This short shaft is the middle step of the gearing that bends a robot's wrist. It lies in a greased case, and positions in mm run outward from the forearm's middle plane.
- Bearings, both 10 x 22 x 6: one from 47.5 to 53.5 in the forearm, one from 75.5 to 81.5 in the cover. The cover lifts off its bearing, and the shaft must leave the inner bearing by hand.
- Input: a wheel with 88 teeth, 72 mm across, from 69 to 75. Its bore is 12 mm, chamfered 0.5 mm at both ends, with a keyway for a 3 x 6 mm key.
- Output: two idlers side by side, 68 teeth, module 1, at 42.5 mm centres, lying between 53.9 and 68. Springs load them in opposite directions, each with 2.9 N m at this shaft.
- Peak torque: 9.6 N m, reversing.
- 800 are needed each year.

Both idlers must mesh with the same teeth, or the springs couldn't take up the play between them. So one 17-tooth pinion, 15 mm long, spans the pair. Its root is 14.5 mm. On a 12 mm shaft a separate pinion would be 1.25 mm thick, so shaft and teeth are one piece.

The end of the teeth forms the shoulder for the wheel. The wheel's seat is 0.02 mm over its bore. That gives a pressure of about 170 MPa, and with a friction of 0.12 the 5 mm between the bore's chamfers should slip only near 21 N m, against 9.6 N m at peak. The key is a safeguard: it is too short to carry the peak alone.

The inner journal is 9.98 mm and slides out of its bearing. The outer one is a light press. In one direction the springs add to the load on one idler, so the peak force on the teeth is (9.6 + 2.9) / 0.0085 = 1.5 kN. So I use 16MnCr5, hobbed, case-hardened and ground on the seats.

The model, in build123d:

```python
"""J5 countershaft."""

from collections import namedtuple
from math import acos, asin, atan2, copysign, cos, dist, pi, radians, sin, tan
from types import SimpleNamespace
from build123d import *

KEY_DEPTH = {2: (1.2, 1), 3: (1.8, 1.4), 4: (2.5, 1.8), 5: (3, 2.3), 6: (3.5, 2.8), 8: (4, 3.3)}  # DIN 6885: shaft, hub
SLIP, TIGHT, SNUG = 0.04, 0.02, 0.009  # a pilot is under its bore; a pressed seat, and a dowel or small bearing seat, are over
Gear = namedtuple("Gear", "module teeth thin", defaults=[0.05])  # thin: what a tooth is cut under half the pitch
J5_COUNTER = Gear(1, 17)
PRESSURE_ANGLE = 20
WHEEL_BORE = 12
BEARING_6900 = (10, 22, 6)
CHEEK = 53.5
GEAR_FACE = 75.5
OUTER_GEARS = (69, 75)
WHEEL_KEY = (3, 6, 72.2)


def spot(way, at, point=(0, 0)):
    u, v = point
    return {"x": Vector(at, u, v), "y": Vector(u, at, v), "z": Vector(u, v, at)}[way[-1]]


def sign(way):
    return -1 if way[0] == "-" else 1


def seat(way, at, point=(0, 0), turn=0):
    """A place on the face that looks this way, with z along the face's normal."""
    return Location(Plane(spot(way, at, point), spot(way, 0, (1, 0)), spot(way, sign(way)))) * Rot(0, 0, turn)


def arcs(outline, inset=0):
    """Start, middle, end, centre and signed radius of each arc of an outline."""
    rings = [(u, v, r - inset) for u, v, r in outline]
    ways = [atan2(b[1] - a[1], b[0] - a[0]) - asin((b[2] - a[2]) / dist(a[:2], b[:2])) for a, b in zip(rings, rings[1:] + rings[:1])]
    found = []
    for k, (u, v, r) in enumerate(rings):
        sweep_angle = (ways[k] - ways[k - 1]) % copysign(2 * pi, r)
        found.append((*((u + r * sin(ways[k - 1] + f * sweep_angle), v - r * cos(ways[k - 1] + f * sweep_angle)) for f in (0, 0.5, 1)), (u, v), r))
    return found


def rim(axis, at, outline, inset=0):
    if len(outline) == 1:
        return Wire.make_circle(outline[0][2] - inset, Plane(seat(axis, at, outline[0][:2])))
    bends = [[spot(axis, at, p) for p in arc[:3]] for arc in arcs(outline, inset)]
    return Wire([e for a, b in zip(bends, bends[1:] + bends[:1]) for e in (Edge.make_three_point_arc(*a), Edge.make_line(a[2], b[0]))])


def prism(axis, outline, start, end):
    return Solid.extrude(Face(rim(axis, start, outline)), spot(axis, end - start))


FEATURES = []


def note(kind, **sizes):
    FEATURES.append(SimpleNamespace(kind=kind, **sizes))


def pocket(what, way, at, floor, outline):
    add(prism(way, outline, at, floor), mode=Mode.SUBTRACT)
    note("pocket", what=what, way=way, at=at, depth=abs(at - floor), outline=outline)


def stepped(start, steps, edge, outward, sharp=None):
    """(radius, z) points of steps (diameter, end) or tapers (diameter, end, end diameter), with their outside corners chamfered."""
    points = []
    for k, (d, end, *taper) in enumerate(steps):
        before = steps[k - 1][-1 if len(steps[k - 1]) == 3 else 0] if k else d - 9 * outward
        after = steps[k + 1][0] if k + 1 < len(steps) else d - 9 * outward
        for own, other, z, into in ((d, before, start, 1), (taper[0] if taper else d, after, end, -1)):
            c = round(min(edge, outward * (own - other) / 5, (end - start) / 3), 1) if own and own != sharp else 0
            points += [(own / 2 - outward * c, z), (own / 2, z + into * c)][::into] if c > 0.15 else [(own / 2, z)]
        start = end
    return [p for k, p in enumerate(points) if not k or p != points[k - 1]]


def turned(start, outside, inside=None, edge=0.5, sharp=None):
    outer = stepped(start, outside, edge, 1, sharp)
    inner = stepped(start, inside or [(0, outside[-1][1])], edge, -1)
    with BuildSketch(Plane.XZ) as profile:
        Polygon(*outer, *inner[::-1], align=None)
    revolve(profile.sketch, Axis.Z)
    note("turn", start=start, outside=outside, inside=inside, edge=edge, sharp=sharp)


def tip(gear):
    return gear.module * (gear.teeth + 2)


def flank(module, teeth, thin, shift=0):
    """(radius, half angle of the gap) from the root to beyond the tip of an involute tooth."""
    pitch, alpha = module * teeth / 2, radians(PRESSURE_ANGLE)
    base, root, top = pitch * cos(alpha), pitch - (1.25 - shift) * module, pitch + (1.25 + shift) * module
    gap = (pi * module / 2 - 2 * shift * module * tan(alpha) + thin) / (2 * pitch) - (tan(alpha) - alpha)
    half = lambda r: gap + tan(a := acos(min(base / r, 1))) - a
    low = max(base, root)
    return [(r, half(r)) for r in [root] * (root < base) + [low + (top - low) * f for f in (0, 0.15, 0.4, 0.7, 1)]]


def gap_wire(right, left):
    edges = [Edge.make_line(right[-1], left[-1]), Edge.make_line(left[0], right[0])]
    for side in (right, left):
        edges += [Edge.make_line(*side[:2])] * (len(side) > 5) + [Edge.make_spline(side[-5:])]
    return Wire(edges)


def toothed(gear, start, end):
    """Spur teeth, the first centred on x."""
    sides = [[Vector(r * cos(s * a), r * sin(s * a), start) for r, a in flank(*gear)] for s in (-1, 1)]
    with PolarLocations(0, gear.teeth, 180 / gear.teeth):
        add(Solid.extrude(Face(gap_wire(*sides)), (0, 0, end - start)), mode=Mode.SUBTRACT)
    note("hob", gear=gear, start=start, end=end)


def keyseat(d, width, length, middle):
    pocket("keyseat", "+x", d / 2 + 0.2, d / 2 - KEY_DEPTH[width][0], [(0, middle + s * (length - width) / 2, width / 2) for s in (-1, 1)])


d, _, w = BEARING_6900
with BuildPart() as shaft:
    turned(CHEEK - w, [(d - SLIP / 2, CHEEK), (13, CHEEK + 0.5), (tip(J5_COUNTER), OUTER_GEARS[0]), (WHEEL_BORE + TIGHT, GEAR_FACE),
                       (d + SNUG, GEAR_FACE + w)], sharp=tip(J5_COUNTER))
    keyseat(WHEEL_BORE, *WHEEL_KEY)
    toothed(J5_COUNTER, CHEEK + 0.5, OUTER_GEARS[0])

result = shaft.part
```
